Structural core of a 43 g toy quadcopter; a foam body is glued over it. Datum: x, y from the aircraft's middle, z from the floor.

- Four motors, 7 x 16 mm, upright at (0, ±46) and (±38, 2), front faces at z = 27.5. Each has a 2.5 mm nose and lifts 0.2 N. They must not turn or creep upward.
- Flight board, 21 x 35 x 0.8 mm, underside at z = 20.5, fitted from below. Holes: 1.6 mm at (7.5, -11) and (-7.5, 11); 1.2 mm at (-7.5, -11) and (7.5, 13).
- Belly cover meets it at z = 17. Screw holes at (±18, -20), (±18, 23.5), and 8.8 mm inward of each motor.
- A 3 mm lamp 14.8 mm inward of each motor, shining up.
- A barometer on top of the board at (-7.3, 5.5), under a 6 x 6 x 2 mm foam pad that is glued to the frame at z = 23.7.
- Four thin leads from each motor position to the board, protected.
- Foam island between the rotor openings: 31 x 47 mm at its narrowest.
- 200,000 a year.

Flight loads are small: 0.2 N at 27 mm from the board house is 5.4 N mm, about 1 MPa even if only an arm's two side walls carry it. So mass and moulding set the shape. I choose injection-moulded ABS with 1 mm walls, everything open downward so that one core forms it.

A 24 x 38 mm house covers the board, and 6 mm wide channels run out as arms and hold the leads. Each pod takes its motor from below and stops it under a shoulder at z = 27.5, which carries the thrust. Three ribs, 6.91 mm across, grip the 7 mm can. A 1.4 mm slit from end to end lets the pod spring open instead of stretching. Toward its arm the pod swells, which makes room for the cover's screw.

Posts from the roof carry the board: two with 1 mm dowels, two with pilot holes. The cover's four middle bosses are braced to the house by ribs.

The model, in CadQuery:

```python
"""Frame."""

import math
import cadquery as cq

DRAFT = 1  # on plastic walls
ROTOR_X, ROTOR_Y, WING_ROTOR_Y = 38, 46, 2
ROTORS = {  # place, direction of its arm from the middle
    "front": ((0, -ROTOR_Y), 270),
    "left": ((ROTOR_X, WING_ROTOR_Y), 0),
    "rear": ((0, ROTOR_Y), 90),
    "right": ((-ROTOR_X, WING_ROTOR_Y), 180),
}
MOTOR_D = 7
MOTOR_Z = 27.5  # its front face
WALL = 1
SEAM_Z, ARM_Z, ARM_W = 17, 21, 6
POD_D, POD_SHOULDER = 9.6, 1.4
POD_BORE, POD_SLIT, POD_EYE_D = MOTOR_D - 0.09, 1.4, 4.4  # slit from end to end, the pod springs open round the can (0.4% strain) and lets its heat out
POD_RIB_W, POD_RELIEF = 0.6, 0.1  # the can is gripped by three straight ribs; between them the wall stands back and has draft
SWELL_W, SWELL_REACH, SWELL_Z, SWELL_SLOPE, SWELL_R = 7.8, 12.7, 26.2, 20, 1.5  # the pod swells toward its arm; the height is that on the motor's axis
POD_SCREW_AT = 8.8  # from the motor's axis, in the swelling: it holds the belly cover to the pod
HOUSE_W, HOUSE_L, HOUSE_R, HOUSE_Z = 24, 38, 3, 26.5  # round the flight board
COVER_SCREWS = [(x, y) for x in (-18, 18) for y in (-20, 23.5)]  # unequal fore and aft, so that their bosses enter the body one way only
COVER_SCREW, COVER_BOSS_D, COVER_BOSS_Z = (1.7, 5), 3.8, 24
SMALL_SCREW, SMALL_BOSS_D = (1.4, 4), 3  # at the pods and the flight board
LAMP_D = 3
LAMP_FROM_ROTOR = 14.8
LAMP_Z = ARM_Z - WALL - 1
PILOT, LEAD_IN = 0.8, 0.3  # pilot hole as a share of a tapping screw; chamfer at bores
BOARD_T = 0.8
BOARD_Z = 20.5
BOARD_SCREWS, BOARD_POSTS = [(7.5, -11), (-7.5, 11)], [(-7.5, -11), (7.5, 13)]  # a dowel on each post: the board seats one way only
BOARD_POST_D = 2
DOWEL_D = 1
BAROMETER = (-7.3, 5.5)
BAROMETER_PAD = (6, 6, 2)
PAD_SEAT_Z = 23.7


def at_rotor(name, part):
    """That part, drawn round the origin with its arm running in along -x, moved to that rotor."""
    place, arm = ROTORS[name]
    return part.rotate((0, 0, 0), (0, 0, 1), arm).translate((*place, 0))


def reach(name):
    """Along its arm, from that rotor to the middle."""
    return ROTOR_Y if name in CLOCKWISE else ROTOR_X


def lean(height, angle=DRAFT):
    return height * math.tan(math.radians(angle))


def post(d, z0, z1, angle=DRAFT):
    """A round boss or core pin, d across at z0, drafted toward z1."""
    height = abs(z1 - z0)
    base, way = cq.Vector(0, 0, z0), cq.Vector(0, 0, math.copysign(1, z1 - z0))
    if angle:
        pin = cq.Solid.makeCone(d / 2, d / 2 - lean(height, angle), height, base, way)
    else:
        pin = cq.Solid.makeCylinder(d / 2, height, base, way)
    return cq.Workplane(obj=pin)


def block(x0, x1, y0, y1, z0, z1, radius=0.0, angle=DRAFT):
    """A rib, wall or pocket with that outline at z0, drafted toward z1."""
    outline = cq.Sketch().rect(abs(x1 - x0), abs(y1 - y0))
    if radius:
        outline = outline.vertices().fillet(radius).reset()
    return (
        cq.Workplane("XY", origin=((x0 + x1) / 2, (y0 + y1) / 2, z0))
        .placeSketch(outline)
        .extrude(z1 - z0, taper=angle)
    )


def turned(points):
    """That half profile, in x and z, revolved about the z axis."""
    return cq.Workplane("XZ").polyline(points).close().revolve(360, (0, 0, 0), (0, 1, 0))


def pilot_hole(screw_d, z0, z1):
    """For a tapping screw that enters at z0."""
    r, way = round(PILOT * screw_d, 2) / 2, math.copysign(1, z1 - z0)
    return turned([(0, z0), (r + LEAD_IN, z0), (r, z0 + way * LEAD_IN), (r - lean(abs(z1 - z0), 0.7), z1), (0, z1)])


def pod_hull():
    return post(POD_D, SEAM_Z, MOTOR_Z + WALL).edges(">Z").fillet(POD_SHOULDER)


def swelling(inset=0.0):
    """From the pod down to its arm, smaller by inset."""
    half = SWELL_W / 2 - inset
    roof = cq.Plane((0, 0, SWELL_Z), (0, 1, 0), (-math.tan(math.radians(SWELL_SLOPE)), 0, 1))
    above = cq.Workplane(roof).workplane(offset=-inset).rect(60, 60).extrude(20)
    return (
        block(inset - SWELL_REACH, 3 - inset, -half, half, SEAM_Z, MOTOR_Z + WALL, half - 0.3)
        .cut(above)
        .faces(">Z")
        .edges()
        .fillet(SWELL_R - inset)
    )


def frame_hull(inset=0.0):
    """Board house, arms and their swellings, smaller by inset."""
    w, l, arm = HOUSE_W / 2 - inset, HOUSE_L / 2 - inset, ARM_W / 2 - inset
    hull = block(-w, w, -l, l, SEAM_Z, HOUSE_Z - inset, HOUSE_R - inset)
    for name in ROTORS:
        hull = hull.union(at_rotor(name, block(-reach(name), 0, -arm, arm, SEAM_Z, ARM_Z - inset)))
        hull = hull.union(at_rotor(name, swelling(inset)))
    return hull


def barometer_seat(inset=0.0):
    """A step in the roof of the board house that carries the pad, smaller by inset."""
    (x, y), half = BAROMETER, BAROMETER_PAD[0] / 2 + 0.2 - inset
    return block(inset + 0.4 - HOUSE_W / 2, x + half, y - half, y + half, HOUSE_Z, PAD_SEAT_Z + inset)


def motor_seat():
    """The motor goes in from below and stops under the shoulder."""
    r, eye = POD_BORE / 2, POD_EYE_D / 2
    seat = post(POD_BORE + 2 * POD_RELIEF, MOTOR_Z, SEAM_Z, -DRAFT / 2)
    rib = block(r - 1, r + 1, -POD_RIB_W / 2, POD_RIB_W / 2, MOTOR_Z, SEAM_Z, angle=0.6)
    for angle in (60, 180, 300):
        seat = seat.cut(rib.rotate((0, 0, 0), (0, 0, 1), angle))
    bore = turned([(0, SEAM_Z), (r + LEAD_IN, SEAM_Z), (r, ARM_Z), (r, MOTOR_Z), (eye, MOTOR_Z), (eye, MOTOR_Z + 2), (0, MOTOR_Z + 2)])
    slit = block(0, POD_D, -POD_SLIT / 2, POD_SLIT / 2, SEAM_Z, MOTOR_Z + 2, angle=DRAFT / 2)
    return seat.union(bore).union(slit)


def make_frame():
    channel_z, ceiling, board_top = ARM_Z - WALL, HOUSE_Z - WALL, BOARD_Z + BOARD_T
    seat = motor_seat()
    pod_boss = (
        post(SMALL_BOSS_D + 0.2, SWELL_Z, SEAM_Z, 0.7)
        .translate((-POD_SCREW_AT, 0, 0))
        .intersect(swelling(WALL / 2))
    )
    pod_screw = pilot_hole(SMALL_SCREW[0], SEAM_Z, ARM_Z).translate((-POD_SCREW_AT, 0, 0))
    lamp = cq.Workplane("XY", origin=(-LAMP_FROM_ROTOR, 0, LAMP_Z)).circle(LAMP_D / 2 + 0.05).extrude(5)

    hollow = frame_hull(WALL)
    pod_wall = post(POD_BORE + 2 * POD_RELIEF + 2.2 * WALL, MOTOR_Z + WALL, channel_z + 0.2, DRAFT / 2)
    for name in ROTORS:
        hollow = hollow.cut(at_rotor(name, pod_wall))

    frame = frame_hull()
    for name in ROTORS:
        frame = frame.union(at_rotor(name, pod_hull()))
    for x, y in COVER_SCREWS:
        rib = block(-12, -1, -0.6, 0.6, SEAM_Z, ARM_Z).rotate((0, 0, 0), (0, 0, 1), math.degrees(math.atan2(y, x)))
        frame = frame.union(post(COVER_BOSS_D + 0.1, SEAM_Z, COVER_BOSS_Z).translate((x, y, 0)))
        frame = frame.union(rib.translate((x, y, 0)))
    frame = frame.cut(hollow)
    frame = frame.union(barometer_seat()).cut(barometer_seat(WALL))
    for name in ROTORS:
        frame = (
            frame.cut(at_rotor(name, seat))
            .union(at_rotor(name, pod_boss))
            .cut(at_rotor(name, pod_screw))
            .cut(at_rotor(name, lamp))
        )
    for x, y in BOARD_SCREWS:
        frame = frame.union(post(SMALL_BOSS_D + 0.15, ceiling, board_top).translate((x, y, 0)))
        frame = frame.cut(pilot_hole(SMALL_SCREW[0], board_top, ceiling).translate((x, y, 0)))
    for x, y in BOARD_POSTS:
        frame = frame.union(post(BOARD_POST_D, ceiling, board_top).translate((x, y, 0)))
        frame = frame.union(post(DOWEL_D, board_top, BOARD_Z, 0).translate((x, y, 0)))
        frame = frame.union(post(DOWEL_D, BOARD_Z, BOARD_Z - LEAD_IN, 30).translate((x, y, 0)))
    for x, y in COVER_SCREWS:
        frame = frame.cut(pilot_hole(COVER_SCREW[0], SEAM_Z, COVER_BOSS_Z - WALL).translate((x, y, 0)))
    return frame


CLOCKWISE = ("front", "rear")

result = make_frame()
```
